Two 304 vacuum flanges on one axis need a gas-tight body between them, permanently joined to both. Taking the small flange's socket floor as zero, that socket is 38.1 mm across and 1.5 mm deep, with a 35 mm bore through its floor. The large flange's socket floor is at 77 mm; it is 73.1 mm across and 5.5 mm deep, with a 1 mm bevel at its mouth, a relief 0.5 mm deep and 1.1 mm wide in its corner, and a 70 mm bore. Clamps limit the body to 44.5 mm across up to 4.5 mm from zero, and to 80 mm beside the large flange. It bears 1 bar from outside and a 50 N side load acting 203.5 mm beyond the small end. The outside must wipe clean. Yearly need: 2,000.

Spinning gives a seamless taper from one disc and needs only a mandrel, which suits 2,000 a year. The sheet is 304, like the flanges it is welded to, and 2.5 mm thick. Spun in annealed stages it should keep at least 1.75 mm, enough to turn both ends outside to a 1.5 mm wall. Even 1.5 mm throughout would stand about 39 bar from outside.

The bores match the flanges at 35 mm and 70 mm, so each weld joins flush edges. The neck is 38 mm across and runs straight past the clamp before an 18° taper, blended at 10 mm outside, widens to a 75 mm collar. The large end steps down to a 73 mm spigot. Its bevelled shoulder stays 0.35 mm short of the socket's mouth, so the end face seats first and sets the length. The neck's outer edge is bevelled 0.3 mm to clear the socket corner; the bore edges stay square for welding. The outside is polished.

The model, in build123d:

```python
"""Cone. Neck end on z = 0."""

from math import cos, radians, tan
from build123d import *

EDGE = 0.3  # break on turned edges
NECK_D = 38
COLLAR_D = 75
SHEET = 2.5  # spinning leaves 1.75 to 2.1 of it; taper and collar are drawn unthinned
END_WALL = 1.5  # at both welds; it cleans up on the thinnest spun wall
CONE_ANGLE = 18  # from the axis
NECK_LENGTH = 8.5
BLEND_R = 10
LENGTH = 87  # seal face to seal face
KF_THICK = 5  # the bored type, as the short neck has no room to clamp a butt weld
KF_RECESS_DEPTH = 2.5
KF_LIP = 1  # weld lip between recess and socket, flush with the neck's bore
ISO_THICK = 12
ISO_BORE_D = 70  # seats the centring ring, and runs on flush through weld lip and collar
ISO_SOCKET_DEPTH = 5.5
BORE_D = NECK_D - 2 * END_WALL
KF_SOCKET_DEPTH = KF_THICK - KF_RECESS_DEPTH - KF_LIP
SPIGOT_D = ISO_BORE_D + 2 * END_WALL
SPIGOT_STEP = (COLLAR_D - SPIGOT_D) / 2
SPIGOT_LENGTH = ISO_SOCKET_DEPTH - SPIGOT_STEP + EDGE  # its bevelled shoulder stays clear of the socket's mouth
CONE_LENGTH = LENGTH - KF_THICK + KF_SOCKET_DEPTH - ISO_THICK + ISO_SOCKET_DEPTH
TAPER = tan(radians(CONE_ANGLE))
OUTER_KNEES = [(d / 2, NECK_LENGTH + (d - NECK_D) / 2 / TAPER) for d in (NECK_D, COLLAR_D)]
INNER_KNEES = [(d / 2, NECK_LENGTH + ((d - NECK_D) / 2 + SHEET / cos(radians(CONE_ANGLE))) / TAPER)
               for d in (BORE_D, ISO_BORE_D)]
INNER_BLENDS = [BLEND_R + SHEET, BLEND_R - SHEET]


def circle(part, d, z):
    """The round edge of diameter d at height z."""
    return min(part.edges().filter_by(GeomType.CIRCLE), key=lambda e: abs(e.radius - d / 2) + abs(e.arc_center.Z - z))


def corner(section, r, z):
    """The corner of a half section at radius r and height z."""
    return section.vertices().sort_by_distance((r, z, 0))[0]


shoulder_z = CONE_LENGTH - SPIGOT_LENGTH
with BuildPart() as cone:
    with BuildSketch(Plane.XZ) as section:
        Polygon((BORE_D / 2, 0), (NECK_D / 2, 0), *OUTER_KNEES,
                (COLLAR_D / 2, shoulder_z - SPIGOT_STEP), (SPIGOT_D / 2, shoulder_z), (SPIGOT_D / 2, CONE_LENGTH),
                (ISO_BORE_D / 2, CONE_LENGTH), *reversed(INNER_KNEES), align=None)
        fillet([corner(section, *knee) for knee in OUTER_KNEES], BLEND_R)
        for knee, radius in zip(INNER_KNEES, INNER_BLENDS):
            fillet(corner(section, *knee), radius)
    revolve(axis=Axis.Z)
    # The neck's edge clears the corner of its socket; the bore's edges stay square for the welds
    chamfer(circle(cone, NECK_D, 0), EDGE)

result = cone.part
```
